At the end of each drone arm we need a housing that holds the motor above and its speed controller below, and comes off the arm for repair. We build 360 a year.

Datum: where the rotor's axis crosses the arm's; x outward, z up, in mm.

- Arm tube: 25 outside, ending at x = -39. A 3.1 hole at x = -67, 30° from straight down toward -y, fixes its angle. Leads leave it through a 21 mm grommet, 6 long.
- Motor: base 32 across, four M3 on a 25 circle at 45°. The spinning bell is 68 across and starts 6.5 above the base's underside. Its 20 x 8.3 plug must pass down to the controller.
- Controller: 50 x 36, 18 high with plugs, plus 12 for leads to turn. It is potted, and sits on a 1 mm round cover, 71.6 across, with two 28 x 6 slots for air and water, and three M3 on radius 32 at 0°, 120° and 240°.

Peak thrust is 39 N, torque 0.9 N m. Rain must drain, and the motor needs air.

One piece has to be a stiff motor seat, a heat path and a tube clamp, so I mill it from 6061 and anodise it. Printed nylon would carry heat poorly.

The cup is 75 mm across with 1.5 mm walls, which leaves 2 mm round the bell. Its rim stands 4 mm above the bell's lower edge and shields the gap. A 2.5 mm floor carries the motor. Five 15 mm holes in a ring round the motor's base pass air and water, and a sixth, stretched to 24 mm, passes the motor's plug. Below the floor, 32.5 mm of height holds the controller and its bending leads.

The tube enters a 33 mm sleeve bored 25.15 and seats over 51 mm. A slit underneath and two M3 pinch screws, 26 mm apart, close it. A third M3 screw enters the tube's hole, so the motor can't roll on the arm even if the clamp slips. The cover's screws go into three lobes inside the wall, with pocket corners left round for the cutter. Above the lobes the room widens again by 7.5 mm, where an end mill from below can't reach. A 40 mm T-slot cutter clears it, with a neck of 20 mm or less and at least 34 mm of reach.

The slit is drawn for an 80 mm saw. To part the inner lug, a 50 mm saw's axis would run 6 mm below the pinch lugs, and that saw's 13 mm bore alone takes 6.5 mm. The 80 mm saw's axis runs 19 mm below them, so an arbor with collars up to 36 mm across passes. The saw parts the whole inner lug, up into the bore, and stops short of the cup.

The model, in build123d:

```python
"""Motor pod."""

import math
from build123d import *

CABLE_BORE = 21
ROTOR_S = 392
TUBE_D = 25
TUBE_S = 8
TUBE_L = 345
CLAMP_PLAY = 0.15  # of a tube in its clamp, before the screws close it
POD_D, POD_WALL, POD_BOTTOM, POD_RIM, POD_BEVEL = 75, 1.5, -20, 26.5, 0.8
POD_FLOOR, POD_FLOOR_T = 16, 2.5
SLEEVE_D, SLEEVE_L, SLEEVE_BLEND, SLEEVE_BORE = 33, 90, 6, TUBE_D + CLAMP_PLAY
PINCH_AT, PINCH_DROP, PINCH_W, PINCH_T, PINCH_BLEND = (54, 80), 26, 25, 8, 8
KEY_TURN = 150
KEY_SEAT = (6.5, 0.4)
SLIT_W, POD_SAW_D, POD_SAW_AT = 1.5, 80, (-66, -49)  # the saw's axis runs 19 below the pinch lugs, which leaves room for its arbor
COVER_T, COVER_SCREW_R, COVER_LOBE_R, COVER_LOBE_H = 1, 32, 3.5, 6
POD_VENT_R, POD_VENT_D, POD_CENTRE_D, LEAD_SLOT_L = 25, 15, 15, 24  # one vent is a slot, which the motor's plug passes
MOTOR_PCD = 25
CLEAR = {2.5: 2.9, 3: 3.4, 4: 4.5, 5: 5.5}
UP = (Align.CENTER, Align.CENTER, Align.MIN)
DOWN = (Align.CENTER, Align.CENTER, Align.MAX)
TUBE_STOP = TUBE_S + TUBE_L - ROTOR_S


def polar(radius, *angles):
    return [(radius * math.cos(math.radians(a)), radius * math.sin(math.radians(a))) for a in angles]


def turned(points, axis):
    """A solid of revolution from (along, diameter) points."""
    with BuildPart() as part:
        with BuildSketch(Plane.XZ):
            Polygon(*[(a, d / 2) if axis == Axis.X else (d / 2, a) for a, d in points], align=None)
        revolve(axis=axis)
    return part.part


MOTOR_SCREWS = polar(MOTOR_PCD / 2, 45, 135, 225, 315)
COVER_SCREWS = polar(COVER_SCREW_R, 0, 120, 240)
POD_VENTS = polar(POD_VENT_R, *range(-30, 270, 60))
POD_KEY = Pos(-sum(PINCH_AT) / 2, 0, 0) * Rot(KEY_TURN, 0, 0) * Pos(0, 0, SLEEVE_D / 2)
COVER_Z = POD_BOTTOM + COVER_T
PINCH_SEAT, PINCH_BORE, CUTTER_ROOM = 7.5, 6.2, 5.5

with BuildPart() as part:
    with BuildSketch(Plane.XY.offset(POD_BOTTOM - SLEEVE_BLEND)):
        Circle(POD_D / 2)
    extrude(amount=POD_RIM - POD_BOTTOM + SLEEVE_BLEND)
    with BuildSketch(Plane.YZ):
        Circle(SLEEVE_D / 2)
    extrude(amount=-SLEEVE_L)
    fillet([e for e in part.edges() if e.geom_type == GeomType.BSPLINE], SLEEVE_BLEND)
    split(bisect_by=Plane.XY.offset(POD_BOTTOM), keep=Keep.TOP)
    # bevel round the lower rim
    add(turned([(POD_BOTTOM, POD_D - 2 * POD_BEVEL), (POD_BOTTOM + POD_BEVEL + 0.2, POD_D + 0.4), (POD_BOTTOM, POD_D + 2 * POD_BEVEL + 0.8)], Axis.Z), mode=Mode.SUBTRACT)
    # pinch lugs under the sleeve
    for x in PINCH_AT:
        with BuildPart():
            with BuildSketch(Plane.YZ.offset(-x)) as lug:
                Circle(SLEEVE_D / 2)
                Rectangle(PINCH_W, PINCH_DROP + PINCH_T, align=(Align.CENTER, Align.MAX))
                fillet([v for v in lug.vertices() if -SLEEVE_D / 2 < v.Y < -1], PINCH_BLEND)
            extrude(amount=PINCH_T / 2, both=True)
            with BuildSketch(Plane.XZ):
                with Locations((-x, -PINCH_DROP / 2)):
                    SlotCenterToCenter(PINCH_DROP, PINCH_T, rotation=90)
            extrude(amount=SLEEVE_D, both=True, mode=Mode.INTERSECT)
    # the motor's well above the floor, the controller's room below it
    with BuildSketch(Plane.XY.offset(POD_FLOOR)):
        Circle(POD_D / 2 - POD_WALL)
    extrude(amount=POD_RIM - POD_FLOOR, mode=Mode.SUBTRACT)
    with BuildSketch(Plane.XY.offset(COVER_Z)):
        Circle(POD_D / 2 - POD_WALL)
        with PolarLocations(COVER_SCREW_R + COVER_LOBE_R, len(COVER_SCREWS)):
            SlotCenterToCenter(2 * COVER_LOBE_R, 2 * COVER_LOBE_R, mode=Mode.SUBTRACT)
        offset(amount=-CUTTER_ROOM)
        offset(amount=CUTTER_ROOM)
    extrude(amount=COVER_LOBE_H, mode=Mode.SUBTRACT)
    with BuildSketch(Plane.XY.offset(COVER_Z + COVER_LOBE_H)):
        Circle(POD_D / 2 - POD_WALL)
    extrude(amount=POD_FLOOR - POD_FLOOR_T - COVER_Z - COVER_LOBE_H, mode=Mode.SUBTRACT)
    with BuildSketch(Plane.XY.offset(POD_BOTTOM)):
        Circle(POD_D / 2 - POD_WALL)
    extrude(amount=COVER_T, mode=Mode.SUBTRACT)
    with BuildSketch(Plane.XY.offset(POD_FLOOR)):
        Circle(POD_CENTRE_D / 2)
        with Locations(*POD_VENTS):
            Circle(POD_VENT_D / 2)
        with Locations((0, -POD_VENT_R)):
            SlotOverall(LEAD_SLOT_L, POD_VENT_D)
        with Locations(*MOTOR_SCREWS):
            Circle(CLEAR[3] / 2)
    extrude(amount=-POD_FLOOR_T, mode=Mode.SUBTRACT)
    with Locations(*[(x, y, COVER_Z) for x, y in COVER_SCREWS]):
        Cylinder(1.5, COVER_LOBE_H, align=UP, mode=Mode.SUBTRACT)
    # seat of the tube, and the cable way behind its shoulder
    add(turned([(-SLEEVE_L, 0), (-SLEEVE_L, SLEEVE_BORE + 1), (0.5 - SLEEVE_L, SLEEVE_BORE), (TUBE_STOP, SLEEVE_BORE), (TUBE_STOP, CABLE_BORE),
                (-COVER_SCREW_R, CABLE_BORE), (-COVER_SCREW_R, 0)], Axis.X), mode=Mode.SUBTRACT)
    with BuildSketch(Plane.XZ):
        with Locations((POD_SAW_AT[0] - SLEEVE_L / 2, POD_SAW_AT[1])):
            SlotCenterToCenter(SLEEVE_L, POD_SAW_D)
    extrude(amount=SLIT_W / 2, both=True, mode=Mode.SUBTRACT)
    with Locations(POD_KEY):
        Cylinder(1.5, SLEEVE_D / 2, mode=Mode.SUBTRACT)
        Cylinder(KEY_SEAT[0] / 2, KEY_SEAT[1], align=DOWN, mode=Mode.SUBTRACT)
    with Locations(*[Pos(-x, 0, -PINCH_DROP) * Rot(-90, 0, 0) for x in PINCH_AT]):
        Cylinder(1.5, PINCH_W, mode=Mode.SUBTRACT)
        Cylinder(CLEAR[3] / 2, PINCH_W, align=UP, mode=Mode.SUBTRACT)
        with Locations((0, 0, PINCH_SEAT)):
            Cylinder(PINCH_BORE / 2, PINCH_W, align=UP, mode=Mode.SUBTRACT)

result = part.part
```
